The left pivot of a robot's wrist must also house a small drive shaft that runs through it. Design that hollow pivot.

Positions run along the pivot axis from the wrist's centre, in mm. The aluminium wrist housing has a 29.97 bore that opens at a flat face at 35. The swinging part turns on a 30 × 42 × 7 bearing from 38 to 45; its outer ring floats, so the inner ring needs a stop at 38. Before that, the swinging part leaves 39 across. The drive shaft is 10 across, in two 10 × 19 × 5 bearings at 25 to 30 and 40.5 to 45.5, with a 1 mm shim beyond the second, 13 across. A gear follows at 47, and a shaft collar lies at 24.5.

With the hand level the pivot may carry 1.3 kN across its axis. Greased; never taken out in normal service. 400 a year.

Three bearings and a housing bore have to share one axis, so this is a turned piece of C45 with its four seats ground. The load is modest: 1.3 kN acts 6.5 mm outside the housing face and makes under 4 MPa in a 30/16.5 section.

Outside it is 30.005 mm on both sides of a collar. The inner 10 mm press into the housing with 0.035 of interference, helped by retaining compound. The collar, 34 across and 3 thick, fills the space between the housing face at 35 and the bearing at 38. It stops the sleeve in the one and the inner ring against the other, and keeps 2.5 mm from the swinging part.

Inside, 19 mm seats are sunk from both ends and leave a 16.5 mm bore between them. That forms a shoulder for each outer ring and passes the shaft freely. The inner seat is 5 deep, the outer one 6, which takes the shim as well.

The model, in CadQuery:

```python
"""Cross shaft sleeve."""

import cadquery as cq

SEAT = 0.005  # k5: a ground shaft is so much over its size, and a bearing's bore so much under
PLAY_SHIM = 1  # beyond the drive shaft's second bearing; picked at assembly, from 0.6 to 1.4, to set the shaft's end play
BEARINGS = {6800: (10, 19, 5), 6806: (30, 42, 7)}

SLEEVE_IN, SLEEVE_OUT, SUPPORT_AT = 25, 46.5, 38
FAR_SEAT = BEARINGS[6800][2] + PLAY_SHIM
WRIST_LEFT = 35
SLEEVE_D = BEARINGS[6806][0]
edge = 0.3

collar = (
    cq.Workplane("XY", origin=(0, 0, WRIST_LEFT))
    .circle(34 / 2)
    .extrude(SUPPORT_AT - WRIST_LEFT)
)

piece = (
    cq.Workplane("XY", origin=(0, 0, SLEEVE_IN))
    .circle((SLEEVE_D + SEAT) / 2)
    .extrude(SLEEVE_OUT - SLEEVE_IN)
    .union(collar)
    .faces(">Z").workplane()
    .cboreHole(16.5, BEARINGS[6800][1], FAR_SEAT)
    .faces("<Z").workplane()
    .hole(BEARINGS[6800][1], 5)
)

# the end faces, then the collar, then the shoulders of the bore
piece = (
    piece
    .edges("<Z or >Z").chamfer(edge)
    .edges(cq.selectors.RadiusNthSelector(-1)).chamfer(edge)
    .edges(cq.selectors.RadiusNthSelector(0)).chamfer(edge)
)

result = piece
```
